- Housing of a small brushed motor. It carries magnets, front bearing and rear end plate, and returns the magnets' flux, about 0.18 mWb.
- Datum: rear rim Z = 0, forward along the shaft; angles from X.
- Gearbox: mounting face at Z 50; two M3 screws 25 mm apart on X, entering up to 5 mm; central hole 13 mm across, 5 mm deep.
- Front bearing: 9.05 mm across, Z 50 to 53.5, for a 3.17 mm shaft.
- Two magnets: radius 11.9 to 16.8 mm, Z 18 to 45, 130° arcs centred on ±Y. Stop them forwards, and at their +X edges against 29 N each.
- End plate: 34.4 mm across, Z 1 to 2, with ears 6.9 mm wide to radius 17.7 mm at 45° and 225°. Hold it against 100 N rearwards.
- Cooling air must reach the commutator, Z 4 to 12, and the windings.
- Bay: 36 mm across. Damp air.
- 200,000 a year.

The can must carry flux as well as load, so it is mild steel, DC01, drawn with its bearing boss from one 1 mm blank and then plated. Outside it measures 35.6 mm, which leaves room for a label in the bay.

One millimetre is too thin for an M3 thread. The mounting holes are extruded 1 mm inward, which gives 2 mm of metal less a 0.5 mm countersink. The boss is 11 mm across, and its 9 mm bore grips the bearing. A lip with a 7 mm hole stops it.

Four dents reach 0.8 mm into the bore in front of the magnets. Two tangs, 5 mm wide and lanced from the wall, meet their +X edges, so no separate stops are needed.

At the rear the rim is thinned to 0.55 mm over 2 mm. That leaves a step on which the end plate seats all round. Two 7 mm notches take its ears, and two lips swaged over it share the 100 N. Side windows and four curved face vents let air through.

The part in CadQuery (millimetres):

```python
"""Can."""

from math import cos, radians, sin
import cadquery as cq

CAN_D, CAN_L, WALL, CORNER_R = 35.6, 50, 1, 2.5
CAN_R, BORE_R = CAN_D / 2, CAN_D / 2 - WALL
BOSS_D, BOSS_H, BOSS_R, ROOT_R, BOSS_HOLE = 11, 4.5, 1.2, 0.8, 7  # enters the 13 mm hole of a 540 mount
MOUNT_PITCH, MOUNT_D, MOUTH_D = 25, 3, 4  # 540 mount: two M3 holes
NECK_D, NECK_H, NECK_R = 3.7, 1, 0.5  # collars extruded from the holes' own metal carry the threads
VENT_R, VENT_W, VENT_ARC, VENT_AT = 11.5, 4, 28, 45
INDEX_R, INDEX_D = 14, 2.4
WINDOW_Z, WINDOW_L, WINDOW_W = 14.3, 16, 5.5
SQUARE_Z, SQUARE = 38.6, 3.2
DENT_AT, DENT_R, DENT_IN, DENT_WALL = 60, 4, 0.9, 0.9  # four round dents stop the magnets
TANG_Z, TANG_W, TANG_ARC, TANG_IN = 29, 5, 11, 1.2  # lanced stops at the magnets' +X edges
SWELL = 0.07  # a tongue thickens as it is pressed in to a smaller circle
RIM_T = 0.55  # a step in the rim seats the end plate all round
RIM_R = CAN_R - RIM_T
NOTCH_AT, NOTCH_W = 45, 7  # two notches in the rim key the end plate
CRIMP_AT, CRIMP_ARC, CRIMP_IN = 135, 14, 0.6  # two lips of the rim are swaged in over the step
MAGNET_Z = 18
MAGNET_L = 27
MAGNET_ARC = 130
EDGE_AT = 90 - MAGNET_ARC / 2
PLATE_T = 1
PLATE_Z = 1
CAP_Z = PLATE_Z + PLATE_T


def polar(r, angle):
    return r * cos(radians(angle)), r * sin(radians(angle))


def turn(body, angle):
    return body.rotate((0, 0, 0), (0, 0, 1), angle)


def sector(r0, r1, z0, z1, arc, at):
    ring = (
        cq.Workplane("XZ")
        .polyline([(r0, z0), (r1, z0), (r1, z1), (r0, z1)])
        .close()
        .revolve(arc, (0, 0), (0, 1))
    )
    return turn(ring, at - arc / 2)


def can_form(inset):
    """The outside of the drawn can or, set in by the wall, its inside."""
    r, boss, face = CAN_R - inset, BOSS_D / 2 - inset, CAN_L - inset
    corner, root, edge = CORNER_R - inset, ROOT_R + inset, BOSS_R - inset
    return (
        cq.Workplane("XZ")
        .moveTo(0, 0)
        .lineTo(r, 0)
        .lineTo(r, face - corner)
        .tangentArcPoint((-corner, corner))
        .lineTo(boss + root, face)
        .tangentArcPoint((-root, root))
        .lineTo(boss, face + BOSS_H - edge)
        .tangentArcPoint((-edge, edge))
        .lineTo(0, face + BOSS_H)
        .close()
        .revolve(360, (0, 0), (0, 1))
    )


def face_openings():
    plane = cq.Workplane("XY", origin=(0, 0, CAN_L - 2 * WALL))
    openings = plane.center(0, INDEX_R).circle(INDEX_D / 2).extrude(4 * WALL)
    r0, r1, end = VENT_R - VENT_W / 2, VENT_R + VENT_W / 2, VENT_ARC / 2
    x, y = polar(VENT_R, end)
    dx, dy = polar(VENT_W / 2, end + 90)
    vent = (
        plane.moveTo(*polar(r0, -end))
        .threePointArc((r0, 0), polar(r0, end))
        .threePointArc((x + dx, y + dy), polar(r1, end))
        .threePointArc((r1, 0), polar(r1, -end))
        .threePointArc((x + dx, -y - dy), polar(r0, -end))
        .close()
        .extrude(4 * WALL)
    )
    for i in range(4):
        openings = openings.union(turn(vent, VENT_AT + 90 * i))
    return openings


def side_openings():
    """Window and square."""
    window = cq.Workplane("YZ", origin=(-CAN_D, 0, WINDOW_Z)).slot2D(WINDOW_L, WINDOW_W).extrude(2 * CAN_D)
    square = cq.Workplane("XY").box(2 * CAN_D, SQUARE, SQUARE).edges("|X").fillet(0.5)
    return window.union(square.translate((0, 0, SQUARE_Z)))


def necks():
    """The collars behind the mounting holes."""
    r, face = NECK_D / 2, CAN_L - WALL
    neck = (
        cq.Workplane("XZ")
        .moveTo(0, face - NECK_H)
        .lineTo(r, face - NECK_H)
        .lineTo(r, face - NECK_R)
        .tangentArcPoint((NECK_R, NECK_R))
        .lineTo(r + 2 * NECK_R, face)
        .lineTo(0, CAN_L)
        .close()
        .revolve(360, (0, 0), (0, 1))
    )
    return [neck.translate((side * MOUNT_PITCH / 2, 0, 0)) for side in (1, -1)]


def dents(radius):
    dent = cq.Workplane("XY").sphere(radius, angle1=0).translate((CAN_R + DENT_R - DENT_IN, 0, MAGNET_Z + MAGNET_L))
    return [turn(dent, at) for at in (DENT_AT, -DENT_AT, 180 + DENT_AT, 180 - DENT_AT)]


lanced = True

can = can_form(0).cut(can_form(WALL))
can = can.cut(cq.Workplane("XY").circle(RIM_R).extrude(CAP_Z))
for neck in necks():
    can = can.union(neck)
can = (
    can.copyWorkplane(cq.Workplane("XY", origin=(0, 0, CAN_L)))
    .pushPoints([(MOUNT_PITCH / 2, 0), (-MOUNT_PITCH / 2, 0)])
    .cskHole(MOUNT_D, MOUTH_D, 90)
)
can = can.cut(cq.Workplane("XY").circle(BOSS_HOLE / 2).extrude(CAN_L + 2 * BOSS_H))
can = can.cut(face_openings())
can = can.cut(side_openings())
notches = cq.Workplane("XY").box(2 * CAN_D, NOTCH_W, CAP_Z, centered=(True, True, False))
can = can.cut(turn(notches, NOTCH_AT))

if lanced:
    for dent in dents(DENT_R + DENT_WALL):
        can = can.union(dent)
    can = can.intersect(can_form(0))
    for dent in dents(DENT_R):
        can = can.cut(dent)

    for root, tip in ((EDGE_AT - TANG_ARC, EDGE_AT), (TANG_ARC - EDGE_AT, -EDGE_AT)):
        can = can.cut(sector(BORE_R - 1, CAN_R + 1, TANG_Z, TANG_Z + TANG_W, TANG_ARC, (tip + root) / 2))
        tang = (
            cq.Workplane("XY", origin=(0, 0, TANG_Z))
            .polyline([polar(BORE_R, root), polar(CAN_R, root), polar(CAN_R - TANG_IN + SWELL, tip), polar(BORE_R - TANG_IN, tip)])
            .close()
            .extrude(TANG_W)
        )
        can = can.union(tang)

    for lip in (CRIMP_AT, CRIMP_AT + 180):
        can = can.cut(sector(BORE_R - 1, CAN_R + 1, 0, PLATE_Z, CRIMP_ARC, lip))
        can = can.union(sector(RIM_R - CRIMP_IN, CAN_R, PLATE_Z * CRIMP_IN / (RIM_T + CRIMP_IN), PLATE_Z, CRIMP_ARC, lip))

result = can
```
